- Holds a small steering servo, shaft down, above its toothed belt.
- Datum: motor axis, underside of the plate; x points away from the driven spindle.
- Servo: 40 mm square, 0.5 kg, pilot 30 x 2.5 mm, four M4 x 10 screws on a 46 mm circle through a 5.5 mm flange.
- Support underneath: a riser from x -1 to 29, up to 34 mm to either side in y, with M4 threads at x 13.6, y ±29. It is open towards the spindle.
- On top: a sheet sleeve 62 mm wide, its middle at x -1.9. M4 screws hold its foot at x 13.6 and -17.4, 29 mm to the front. The front is +y at one station and -y at the other.
- Belt: runs 12 mm below the datum and pulls with 67 N towards the spindle at peak torque, its pretension apart.
- The belt is tensioned by moving the riser, so the pilot needn't locate the motor.
- 300 a year, for indoor use.

Everything here is flat, so a laser-cut plate with drilled and tapped holes does the job. Mild steel S235, 4.76 mm thick, takes M4 threads without inserts. The motor's screws reach 10 - 5.5 = 4.5 mm into it and don't come out above the belt.

The plate is 62 x 68 mm, as wide as the sleeve and the riser it joins, and its middle is set 1.9 mm towards the spindle to suit the sleeve. It overhangs the riser there. The belt's pull bends it with 67 N x 12 mm = 0.8 N m. Beside the motor hole 37.7 mm of width remains, with a section modulus of 142 mm³, so the stress is about 6 MPa.

The motor hole is 30.3 mm, loose round the pilot, since belt tension sets the centres.

Two clearance holes lead to the riser and two M4 threads lie opposite. Front and rear are alike, so the same plate turns round for the other station; one thread stays empty each time. It is blackened.

CAD program (build123d, mm):

```python
"""Motor plate. Origin: on the motor's axis, underneath."""

import math
from build123d import *

UP = (0, 0, 1)
SIDES = (-1, 1)
LOW = (Align.CENTER, Align.CENTER, Align.MIN)
CUT = Mode.SUBTRACT
CLEAR = {2.5: 2.9, 3: 3.4, 4: 4.5, 5: 5.5, 6: 6.6, 8: 9}  # ISO 273 medium
TOOL_X = 147
STEER_SERVO = dict(frame=40, length=92, flange=5.5, pilot=30, spigot=2.5, circle=46, screw=4, shaft=8, reach=25)  # 100 W
BLOCK_W = 68
BELT_PITCH = 3
BELT_TEETH = 90
PULLEY_TEETH = 60
PINION_TEETH = 30
PULLEY_R, PINION_R = (n * BELT_PITCH / (2 * math.pi) for n in (PULLEY_TEETH, PINION_TEETH))
BELT_SPAN = (BELT_TEETH - (PULLEY_TEETH + PINION_TEETH) / 2) * BELT_PITCH
BELT_CENTRES = (BELT_SPAN + math.sqrt(BELT_SPAN**2 - 8 * (PULLEY_R - PINION_R) ** 2)) / 4
STEER_X = TOOL_X - BELT_CENTRES
SHELF_L = 61
SHELF_X = TOOL_X - BLOCK_W / 2
MOTOR_PLATE_T, PLATE_SCREW_Y, PLATE_SCREW_SPAN = 4.76, 29, 31
SLEEVE_W = 62
SLEEVE_X = SHELF_X - SHELF_L + SLEEVE_W / 2


def at(x, y, z, way=UP):
    """A place whose z axis points along way."""
    return Plane((x, y, z), z_dir=way).location


def corners(offset):
    return [(u * offset, v * offset) for u in SIDES for v in SIDES]


def on_circle(d):
    """Four holes on a bolt circle, at the corners of a square."""
    return corners(d / 2 / math.sqrt(2))


def boss(points, way, d, height, mode=Mode.ADD):
    with Locations(*[at(*p, way) for p in points]):
        Cylinder(d / 2, height, align=LOW, mode=mode)


def drill(points, way, d, depth):
    boss(points, way, d, depth, CUT)


middle = STEER_X - SLEEVE_X
with BuildPart() as plate:
    with BuildSketch():
        with Locations((middle, 0)):
            RectangleRounded(SLEEVE_W, BLOCK_W, 2)
        Circle(STEER_SERVO["pilot"] / 2 + 0.15, mode=CUT)
    extrude(amount=MOTOR_PLATE_T)
    drill([(middle + PLATE_SCREW_SPAN / 2, s * PLATE_SCREW_Y, 0) for s in SIDES], UP, CLEAR[4], MOTOR_PLATE_T)
    drill([(middle - PLATE_SCREW_SPAN / 2, s * PLATE_SCREW_Y, 0) for s in SIDES], UP, 4, MOTOR_PLATE_T)
    drill([(x, y, 0) for x, y in on_circle(STEER_SERVO["circle"])], UP, 4, MOTOR_PLATE_T)

result = plate.part
```
